The camera head of a pipe crawler rolls endlessly about its axis. Design the gear on the rear end of its hollow spindle; 200 a year.

The spindle end is ground to 17.01 mm. A flat, fixed plate surrounds it; measure rearwards from that plate. A retaining ring of 20 mm diameter turns with the spindle and lies level with the plate's face. It must take the bearing pull, so the gear only has to carry torque. The end of the spindle is at 4 mm, with a chamfer of 0.4 mm outside, and a fixed wall follows at 4.5 mm.

The driving pinion is steel and has 18 teeth, module 0.5, 20°, at 17.75 mm centres, with its teeth from 0.25 to 3.75 mm. Wires pass 14.5 mm from the spindle's axis. A clutch limits the torque here to 1.62 N m; speed is 5 rpm. Clean, dry gas inside.

At 17.75 mm centres an 18-tooth pinion of module 0.5 calls for 53 teeth: 0.5 × (18 + 53) / 2. The tips reach 13.75 mm and clear the wires.

Brass C360 turns and hobs cleanly and runs well against a steel pinion at 5 rpm. When the clutch slips, the tooth carries 1.62 / 0.01325 = 122 N. Over the 3.25 mm of shared face this is 122 / (3.25 × 0.5 × 0.4) = 188 MPa, under the roughly 300 MPa at which half-hard bar yields.

The teeth are 3.5 mm wide. A 20 mm boss, 0.5 mm high, meets the turning ring and keeps the teeth off the fixed plate.

There is no room for a key, so the 16.96 mm bore is pressed on. Between the bore's 0.3 mm lead and the spindle's chamfer, 3.3 mm of it grips. Even at 25 MPa of contact pressure it holds 25 × 0.12 × π × 17² × 3.3 / 2 = 4.5 N m.

The model, in CadQuery:

```python
"""Roll gear. z = 0 is at the spindle's end, 4 mm behind the fixed plate, and z points forward to the plate."""

import math
import cadquery as cq

B6803 = (17, 26, 5)
TIGHT = 0.02  # taken twice off the bore, for the press fit on the spindle
FINE_MODULE, FINE_BACKLASH, FINE_W = 0.5, 0.05, 3.5
ROLL_TEETH = 53
ROLL_GEAR_BOSS = 0.5
ROLL_GEAR_BORE = B6803[0] - 2 * TIGHT


def polar(r, angle):
    return r * math.cos(math.radians(angle)), r * math.sin(math.radians(angle))


def flank(module, teeth, backlash, count=6):
    """An involute flank of 20 degrees as (radius, angle from the tooth's middle), from root to tip."""
    pitch, alpha = module * teeth / 2, math.radians(20)
    base, root, tip = pitch * math.cos(alpha), pitch - 1.25 * module, pitch + module
    half = (math.pi * module / 2 - backlash) / (2 * pitch) + math.tan(alpha) - alpha
    first, last = (math.sqrt((r / base) ** 2 - 1) for r in (root, tip))
    rolls = [first + (last - first) * k / (count - 1) for k in range(count)]
    return [(base * math.hypot(1, t), math.degrees(half - t + math.atan(t))) for t in rolls]


def gear_outline(module, teeth, backlash):
    side = flank(module, teeth, backlash)
    (root, foot), (tip, land), step = side[0], side[-1], 360 / teeth
    outline = cq.Workplane("XY").moveTo(*polar(root, -foot))
    for middle in (k * step for k in range(teeth)):
        rise = [polar(r, middle - a) for r, a in side]
        fall = [polar(r, middle + a) for r, a in reversed(side)]
        outline = (
            outline.spline(rise[1:], includeCurrent=True)
            .threePointArc(polar(tip, middle), fall[0])
            .spline(fall[1:], includeCurrent=True)
            .threePointArc(polar(root, middle + step / 2), polar(root, middle + step - foot))
        )
    return outline.close()


gear = gear_outline(FINE_MODULE, ROLL_TEETH, FINE_BACKLASH).extrude(FINE_W)
boss = cq.Workplane("XY").circle(10).extrude(FINE_W + ROLL_GEAR_BOSS)

result = (
    gear.union(boss)
    .faces(">Z")
    .workplane(origin=(0, 0, 0))
    .hole(ROLL_GEAR_BORE)
    .faces(">Z")
    .edges(cq.selectors.RadiusNthSelector(0))
    .chamfer(0.3)
)
```
